In a model helicopter's centrifugal clutch, this is the driven half: it takes 0.38 N m from two swinging shoes and passes it to the pinion shaft at up to 15,000 rpm. Heights count upward from its open lower edge. The friction lining, a ring of 38.94 mm outside diameter and 7 mm height, is bonded in from that edge. The shoes reach from that edge up to 5 mm; each weighs about 10 g, with its centre of mass 12 mm from the axis. Screw heads between the shoes reach up to 6.7 mm. The shaft has a knurled seat of 6.05 mm from 8.5 to 14 mm, below the pinion's teeth. The large gear turns just above, with its underside at 15 mm, and the flywheel's rim lies 1.5 mm below the edge. Keep within 50 mm of diameter. 10,000 a year.

The lining runs only 0.2 mm from the shoes at rest, so its bore must be true to the shaft. I turn the drum and the shaft's seat in one set-up, from 6061-T6 bar. A pressed cup would need a separate hub and wouldn't run as true.

The drum is 39 mm inside and 42 mm outside. The 1.5 mm wall is strong enough. At 15,000 rpm the rim moves at 33 m/s, and its own pull is about 3 MPa. The shoes load it far more: each pushes outward with nearly 300 N, up to 9.3 N per mm of rim, about 6 mm below the roof. Even if the wall stood on the roof as a plain strip, with no help from its round shape, that would bend it with about 150 MPa, and 6061-T6 yields at about 275 MPa.

The roof starts at 8.5 mm, which clears the screw heads by 1.8 mm. It is 5.5 mm thick in the middle, so that the knurl has its full length. Spread over that seat, 0.38 N m is a shear of about 1.2 MPa. The top ends at 14 mm, 1 mm below the gear. Black anodising protects the outside.

The part in build123d (millimetres):

```python
"""Clutch bell. Z counts from the helicopter's own zero: the open lower edge lies at Z = 161.5."""

from build123d import *

PINION_SEAT_D = 6
BELL_D, BELL_BORE, BELL_Z, BELL_ROOF, BELL_BOSS = 42, 39, (161.5, 175.5), 170, (30, 2)


def outline(points, plane=Plane.XY):
    """A polygon; a third number rounds that corner."""
    with BuildSketch(plane) as sketch:
        corners = [p[:2] for p in points]
        area = sum(a[0] * b[1] - a[1] * b[0] for a, b in zip(corners, corners[1:] + corners[:1]))
        Polygon(*(corners if area > 0 else corners[::-1]), align=None)
        for x, y, radius in (p for p in points if len(p) == 3):
            fillet(sketch.vertices().sort_by_distance((x, y, 0))[0], radius)
    return sketch.sketch


def turned(points, axis=Axis.Z, mode=Mode.ADD):
    """Revolves (radius, length) points about an axis."""
    radial = Plane(axis.position, z_dir=axis.direction).x_dir
    revolve(outline(points, Plane(axis.position, x_dir=radial, z_dir=radial.cross(axis.direction))), axis, mode=mode)


def bell_back():
    r, top, (boss_d, boss_h) = BELL_D / 2, BELL_Z[1], BELL_BOSS
    return [(r, top - boss_h - 1), (r - 1, top - boss_h), (boss_d / 2, top - boss_h), (boss_d / 2, top - 0.5), (boss_d / 2 - 0.5, top)]


r, (z0, z1), seat = BELL_D / 2, BELL_Z, PINION_SEAT_D / 2
with BuildPart() as bell:
    turned([(seat, BELL_ROOF), (BELL_BORE / 2, BELL_ROOF), (BELL_BORE / 2, z0), (r, z0), *bell_back(), (seat, z1)])

result = bell.part
```
